We need 3,000 of these a year: the housing for a sprung hinge pin, one at the top and one at the bottom of each door on a dry cabinet. The door is a pan of 1.2 mm steel, coated after welding.

Take the inside of the door's end wall as datum. The pin is 6 mm in diameter and 28 mm long, stands out 12 mm through that wall and draws back 10 mm to free the door. Behind it sits a spring of 0.6 mm wire, 5.8 mm outside and 20 mm long with the pin out. An M4 × 30 cap screw, head 7 mm, pulls the pin from inside and keeps it captive.

The pin's axis lies 7.2 mm from both the door's front face and its side. Stay within 45 mm of the datum and 15.8 mm of the front face. A 1.2 mm strip lines the side wall from 11 mm behind the front.

The door weighs 6 kg, which puts about 34 N sideways on each pin (59 × 292 / 500).

A round pin, a spring seat and a screw hole on one axis make this a turned part. S235 bar turns easily and welds to the door.

The outside is 12 mm because the axis lies 6 mm from the inner faces of both the door's front and its side. The boss then touches both walls and can be welded to them. It also just passes the strip on the side wall.

The bore is 6.1 mm, giving the pin 0.1 mm of play. It is 36 mm deep: 16 mm for the part of the pin that stays inside and 20 mm for the spring. A flat-bottomed drill leaves a 4 mm end with a 4.2 mm hole. The spring's inside is 4.6 mm, so its last coil sits fully on that end, while the screw's head stops against the other side. At 40 mm overall, the M4 × 30 screw still has 6 mm of thread in the pin.

The door's coating must stay out of the boss. A coat of 0.06 mm on the bore's wall would take 0.12 mm off its diameter, more than the play, and the pin would jam. Plug both ends of the boss before the door is coated.

A 1 mm chamfer keeps the outer edge out of the bend at the door's end wall.

CAD program (CadQuery, mm):

```python
"""Hinge boss."""

import cadquery as cq

BOSS_D = 12
BOSS_L = 40
BOSS_BORE = 6.1
PULL_HOLE = 4.2
PIN_L = 28
PIN_OUT = 12
PIN_SPRING_L = 20
BOSS_DEPTH = PIN_L - PIN_OUT + PIN_SPRING_L

result = (
    cq.Workplane("XY")
    .circle(BOSS_D / 2)
    .extrude(BOSS_L)
    .faces("<Z")
    .edges()
    .chamfer(1)
    .faces("<Z")
    .workplane()
    .hole(BOSS_BORE, BOSS_DEPTH)
    .faces(">Z")
    .workplane()
    .hole(PULL_HOLE)
)
```
